Job: the driving gear of a drone's camera tilt, which must also give way when someone turns the camera by hand.

It runs on a moulded hub 4.0 mm in diameter and 2.05 mm long; take the hub's inner end as datum. A flange of 6.4 mm closes the hub's outer end. A bought rubber O-ring, 4 mm inside with a 1 mm cord, sits on the hub and passes the torque to the gear. It should slip at about 15 mN m.

The mating gear is an acetal sector of 30 teeth, module 0.5, 20 degrees, 2 mm wide and level with the datum. Its axis is 13.25 mm away. The nose leaves a space 13.3 mm in diameter round the hub's axis. The gears run dry and slowly.

O-ring and gear are pushed on by hand from the datum end. We build 200,000 drones a year with one of these in each.

The centre distance fixes the teeth: 13.25 x 2 / 0.5 - 30 = 23. The tip diameter is 12.5 mm, inside the 13.3 mm available. The face is 2 mm, like the sector's, and just short of the hub's flange.

The bore is 4.1 mm, free on the hub, so only the O-ring drives. The ring lies in a counterbore of 5.6 mm. This leaves 0.8 mm for a 1 mm cord, a squeeze of 20 %. That squeeze sets the slip torque, which must be tested. The counterbore is 1.25 mm deep and faces the flange, which shuts the ring in. A 0.3 mm flare at its mouth leads it over the ring.

At slip the tooth force is 15 / 5.75 = 2.6 N, about 8 MPa at the root, which PA6 carries easily. PA6 also runs well dry against acetal. It is injection moulded, with teeth and bore in the same mould half so that they stay concentric.

CAD program (CadQuery, mm):

```python
"""Pinion. It turns on the clutch hub, and the O-ring in its counterbore drives it."""

import math
import cadquery as cq

MODULE = 0.5
PINION_TEETH = 23
BACKLASH = 0.08
GEAR_W = 2
MESH_ANGLE = 13  # degrees from +x to the sector's axis, which a tooth gap faces
CLUTCH_D = 4
CLUTCH_BORE = 5.6
CLUTCH_DEPTH = 1.25
LEAD_IN = 0.3


def gear_outline(teeth):
    """Involute teeth, 20 degrees, the first on the +x axis."""
    pitch = MODULE * teeth / 2
    base, root, tip = pitch * math.cos(math.radians(20)), pitch - 1.25 * MODULE, pitch + MODULE
    involute = lambda r: math.tan(a := math.acos(min(base / r, 1))) - a
    half = lambda r: (math.pi * MODULE / 2 - BACKLASH) / (2 * pitch) + involute(pitch) - involute(r)
    at = lambda r, angle: (r * math.cos(angle), r * math.sin(angle))
    radii, step = (root, (root + tip) / 2 - 0.15, pitch + MODULE / 2, tip), 2 * math.pi / teeth
    gear = cq.Workplane("XY").moveTo(*at(root, -half(root)))
    for k in range(teeth):
        mid = k * step
        gear = (
            gear.spline([at(r, mid - half(r)) for r in radii[1:]], includeCurrent=True)
            .lineTo(*at(tip, mid + half(tip)))
            .spline([at(r, mid + half(r)) for r in radii[-2::-1]], includeCurrent=True)
            .threePointArc(at(root, mid + step / 2), at(root, mid + step - half(root)))
        )
    return gear.close()


pinion = (
    gear_outline(PINION_TEETH)
    .extrude(GEAR_W)
    .rotate((0, 0, 0), (0, 0, 1), MESH_ANGLE + 180 / PINION_TEETH)
)

# Hub bore, O-ring counterbore and its lead-in
bore = (
    cq.Workplane("XZ")
    .polyline(
        [
            (0, 0),
            (CLUTCH_D / 2 + 0.05, 0),
            (CLUTCH_D / 2 + 0.05, GEAR_W - CLUTCH_DEPTH),
            (CLUTCH_BORE / 2, GEAR_W - CLUTCH_DEPTH),
            (CLUTCH_BORE / 2, GEAR_W - LEAD_IN),
            (CLUTCH_BORE / 2 + 0.2, GEAR_W),
            (0, GEAR_W),
        ]
    )
    .close()
    .revolve(360, (0, 0, 0), (0, 1, 0))
)

result = pinion.cut(bore)
```
